- Emergency ballast for an underwater glider. Once let go, it must fall free at any pitch, even after a month in sea water.
- It must weigh at least 1.6 kg in sea water, to turn a glider that is 0.72 kg heavy into one that rises.
- Room: under the tail, from 52 to 106 mm below the hull axis, where the skin is round with a radius of 106 mm. It narrows aft: its radius is 109 mm at 45 mm ahead of the weight's middle, and 101 mm at 45 mm behind it. The opening in the skin is 96 mm wide.
- The holder above will be shaped to suit the weight.
- A plastic stem with an M6 thread 12 mm long screws into the middle of its top and carries it.
- A 20 mm coil spring round the stem presses on the top with 10 N.
- The outside should lie flush with the skin, for low drag.
- Number needed: 20 a year.

The danger is a weight that jams. A cylinder in a close cup can tilt and bind, so the upper 36 mm taper from 90 mm down to 66 mm: after the first millimetre of travel it is clear all round, whichever way the glider points.

Below the taper come a rim at 90 mm, 3 mm clear of the opening, and a foot milled to the skin's shape. A turned dome with the skin's radius of 106 mm would lie within 1 mm of flush in the middle and at the two sides. Along the hull the skin is nearly straight, though, and there the dome's edge would lie 14 mm inside it ahead and 6 mm aft. The foot's edge reaches 109 mm below the hull axis ahead, 101 mm aft and 96 mm at the sides, so it is flush all round. That makes the rim up to 21 mm high, but its diagonal is only 92 mm, so it cannot wedge in the 96 mm opening. The whole height is 57 mm.

Such a foot fits one way only, so a flat 3 mm deep runs down the aft side of the taper, parallel to its flank. The holder's designer is asked for a matching flat, 3 mm in from the round wall of the cup, on its aft side and at the same slope. Without it the weight could turn, and its foot would stand up to 13 mm out of the skin.

That makes 267 cm³. In 316 stainless it weighs 2.14 kg, or 1.86 kg in sea water, enough with some in hand. That is 0.12 kg more in sea water than with a dome, so four trim discs of 32 g come off the glider's tail. Lead would be smaller, but it is meant to be left on the seabed. Stainless also needs no coat that could swell and stick.

Taper, rim and the M6 thread, 14 mm deep, are turned in one chucking. Then the flat is milled, and last the foot, with the weight drawn by its thread into a tapered socket that has the same flat.

CAD program (OpenSCAD, mm):

```openscad
/* Drop weight. Tapered, so that it cannot bind at any pitch.
The origin is the middle of its top, 52 mm below the hull axis; Z points up and X forward. */

$fn = 180;
eps = 0.01;

PITCH = 1;  // of the M6 thread
WEIGHT_D = [66, 90];
WEIGHT_CONE = 36;
WEIGHT_RIM = 24;  // before the foot is milled
WEIGHT_FLAT = 3;  // depth of the flat that keeps the weight from turning
HULL_AXIS = 52;  // height above the weight's top
SKIN_AXES = [340, 110];  // half axes of the skin's ellipse, along and across the hull
SKIN_MIDDLE = 92;  // the ellipse's middle lies this far ahead of the weight's
STEM_THREAD = 12;

WEIGHT_H = WEIGHT_CONE + WEIGHT_RIM;
CHAMFER = 1;  // measured along the top and along the flank
FLANK = [(WEIGHT_D[1] - WEIGHT_D[0]) / 2, -WEIGHT_CONE];
WEIGHT_SECTION = [
    [0, -WEIGHT_H],
    [WEIGHT_D[1] / 2, -WEIGHT_H],
    [WEIGHT_D[1] / 2, -WEIGHT_CONE],
    [WEIGHT_D[0] / 2, 0] + CHAMFER * FLANK / norm(FLANK),
    [WEIGHT_D[0] / 2 - CHAMFER, 0],
    [0, 0]
];
FLAT_TOP = WEIGHT_FLAT - WEIGHT_D[0] / 2;
FLAT_END = FLAT_TOP - (WEIGHT_D[1] - WEIGHT_D[0]);
FLAT_SLOPE = (FLAT_TOP - FLAT_END) / (2 * WEIGHT_CONE);
FLAT_SECTION = [  // parallel to the flank; the flat runs out in the rim
    [FLAT_TOP + eps * FLAT_SLOPE, eps],
    [FLAT_END, eps],
    [FLAT_END, -2 * WEIGHT_CONE]
];

SKIN_STEP = WEIGHT_D[1] / 12;
SKIN_STEPS = 8;  // to either side, a little past the rim

function skin_radius(x) = SKIN_AXES[1] * sqrt(1 - pow((x - SKIN_MIDDLE) / SKIN_AXES[0], 2));

// The stretch of the hull around the weight.
module skin() {
    reach = SKIN_STEPS * SKIN_STEP;
    translate([0, 0, HULL_AXIS])
        rotate([0, 90, 0])
            rotate_extrude()
                polygon(concat(
                    [[0, -reach]],
                    [for (i = [-SKIN_STEPS:SKIN_STEPS]) [skin_radius(i * SKIN_STEP), i * SKIN_STEP]],
                    [[0, reach]]
                ));
}

// A thread down from the top, drilled three pitches further.
module blind_thread(d, pitch, depth) {
    translate([0, 0, -depth])
        cylinder(d = d, h = depth + eps);
    translate([0, 0, -depth - 3 * pitch])
        cylinder(d = d - pitch, h = 3 * pitch + eps);
}

difference() {
    intersection() {
        rotate_extrude()
            polygon(WEIGHT_SECTION);
        skin();  // the foot, flush with the skin
    }
    // the flat, on the aft side
    rotate([90, 0, 0])
        linear_extrude(2 * WEIGHT_D[1], center = true)
            polygon(FLAT_SECTION);
    blind_thread(6, PITCH, STEM_THREAD + 2);
}
```
